Under each motor housing of a spraying drone, a cover closes the electronics and also feeds and carries the spray nozzle. It seals on a flat gasket, 64 mm outside and 60 mm inside, which widens inward to a 7 mm eye round each of four M3 threads on a 56 mm circle, at 45° to the arm. Below the gasket, on the rotor axis, hangs a nozzle of some 35 g on a hose of 12 mm bore and 20 mm outside diameter, which needs 11 mm of grip. Liquid arrives at up to 3.5 bar in a 6 mm hose from the arm side, 13.2 mm below the gasket, and plugs into a bought M10 x 1 cartridge that goes 10 mm deep. A leak at either hose must never reach the electronics. The yearly number is 960, for outdoor use with farm chemicals.

Liquid and electronics are separated by shape: the dish that closes the housing is unpierced, and the whole liquid path lies beneath it. Only the hub's hollow brings the dry side down beside the bore, behind some 2 mm of wall, which 3.5 bar loads with less than 1 MPa; a crack there would leak inward, unseen. A leaking hose drips into the open, where it can be seen.

At 960 a year a mould pays. Glass-filled nylon (PA6-GF30) is stiff enough to hold the gasket flat with a 2 mm flange. The parting is at the flange, and two slides form the hub, the barb and the inlet. The M10 x 1 thread is tapped afterwards.

The inlet boss is 14 mm across, and its mouth is 16 mm from the axis. Behind the cartridge's seat a 5 mm passage meets the bore of the 12 mm spigot. The spigot is 11 mm long, with a 13.6 mm barb. At 3.5 bar the liquid pushes the hose off with some 40 N, which is not left to the barb alone: a 7 mm wide ear clamp holds the hose on the plain 7.7 mm above it.

The hub above it is 20 mm across, so the hose ends flush against it. It is hollowed from the dry side over 240°, which avoids a thick lump that would sink and warp; the remaining 120° stays solid round the inlet.

The model, in FreeCAD:

```python
"""Pod cover. z = 0 against its gasket."""

import math
import FreeCAD as App
import Part
from FreeCAD import Vector

CLEAR = {3: 3.4, 4: 4.5}
DOWN = Vector(0, 0, -1)
ORIGIN, X_AXIS, Z_AXIS = Vector(0, 0, 0), Vector(1, 0, 0), Vector(0, 0, 1)


def sin(a):
    return math.sin(math.radians(a))


def cos(a):
    return math.cos(math.radians(a))


def ring_of(radius, count, start=0):
    return [(radius * cos(start + 360 * k / count), radius * sin(start + 360 * k / count)) for k in range(count)]


def outline(points):
    """A face through the points."""
    return Part.Face(Part.makePolygon([*points, points[0]]))


def half_section(points):
    """(radius, z) points, to be revolved about z."""
    return outline([Vector(r, 0, z) for r, z in points])


COVER_SCREWS = ring_of(28, 4, 45)
COVER_R, COVER_T, DISH_R, DISH_H, SPIGOT_D, SPIGOT_L = 32, 2, (19, 23), 8, 12, 11
INLET_DROP, INLET_X, INLET_BOSS_D, COVER_HUB_H = 13.2, -16, 14, 20.5  # the hose's socket under the dish, from the cover's gasket and the rotor axis
CARTRIDGE_D = 10
CARTRIDGE_PITCH = 1
CARTRIDGE_THREAD = 5.5
CARTRIDGE_L = 10
COVER_BORE, COVER_CORE = 5, (5, 8, 2.5, 240)  # the core's radii, its floor and its arc
BARB_D = 13.6
BARB_L = 3
STEM_D = 20


def turned(points):
    return half_section(points).revolve(ORIGIN, Z_AXIS, 360)


SPIGOT_END = -COVER_HUB_H - SPIGOT_L


def barb(end, way):
    """(radius, z) points of a spigot's barb for 12 mm hose, from its tip; way is where the spigot's root lies."""
    return [(SPIGOT_D / 2 - 0.6, end), (BARB_D / 2, end + way * (BARB_L - 0.5)), (BARB_D / 2, end + way * BARB_L), (SPIGOT_D / 2, end + way * (BARB_L + 0.3))]


def cover_cores():
    """The hollow in the hub, the bore of the barb, and the cartridge's seat with the cross bore: a pin of the mould each."""
    inner, outer, floor, arc = COVER_CORE
    section = half_section([(inner - 0.1, -COVER_T), (inner + 0.1, floor - COVER_HUB_H), (outer - 0.1, floor - COVER_HUB_H), (outer + 0.1, -COVER_T)])
    hollow = section.rotated(ORIGIN, Z_AXIS, -arc / 2).revolve(ORIGIN, Z_AXIS, arc)
    r, top, seat = COVER_BORE / 2, COVER_BORE / 2 + 0.5 - INLET_DROP, (CARTRIDGE_D - CARTRIDGE_PITCH) / 2
    bore = turned([(0, SPIGOT_END), (r + 0.7, SPIGOT_END), (r + 0.5, top), (0, top)])
    floor_x = INLET_X + CARTRIDGE_L
    port = about_x([(INLET_X, 0), (INLET_X, seat), (floor_x, seat), (floor_x, r), (0, r - 0.1), (0, 0)])
    return [hollow, bore, port.translated(Vector(0, 0, -INLET_DROP))]


def pod_cover_blank():
    """As moulded. The dish is unpierced, and the liquid goes from the socket to the barb beneath it, in the open."""
    floor, r, hub, boss = -DISH_H + COVER_T, SPIGOT_D / 2, STEM_D / 2, INLET_BOSS_D / 2
    cover = turned([(0, floor), (DISH_R[0] - 1, floor), (DISH_R[1] - 1, 0), (COVER_R, 0), (COVER_R - 0.2, -COVER_T), (DISH_R[1], -COVER_T), (DISH_R[0], -DISH_H), (hub, -DISH_H),
                    (hub, -COVER_HUB_H), (r, -COVER_HUB_H), *reversed(barb(SPIGOT_END, 1)), (0, SPIGOT_END)])
    socket = Part.makeCone(boss - 0.1, boss + 0.1, -INLET_X, Vector(INLET_X, 0, -INLET_DROP), X_AXIS)
    cover = cover.fuse(socket).removeSplitter()
    screws = [Part.makeCylinder(CLEAR[3] / 2, COVER_T, Vector(x, y, 0), DOWN) for x, y in COVER_SCREWS]
    return cover.cut([*cover_cores(), *screws])


def about_x(points):
    """A solid from (x, radius) points, turned about the x axis."""
    return outline([Vector(x, r, 0) for x, r in points]).revolve(ORIGIN, X_AXIS, 360)


inlet_thread = Part.makeCylinder(CARTRIDGE_D / 2, CARTRIDGE_THREAD + 1.5, Vector(INLET_X, 0, -INLET_DROP), X_AXIS)
cover = pod_cover_blank().cut(inlet_thread)

result = cover.removeSplitter()
Part.show(result)
```
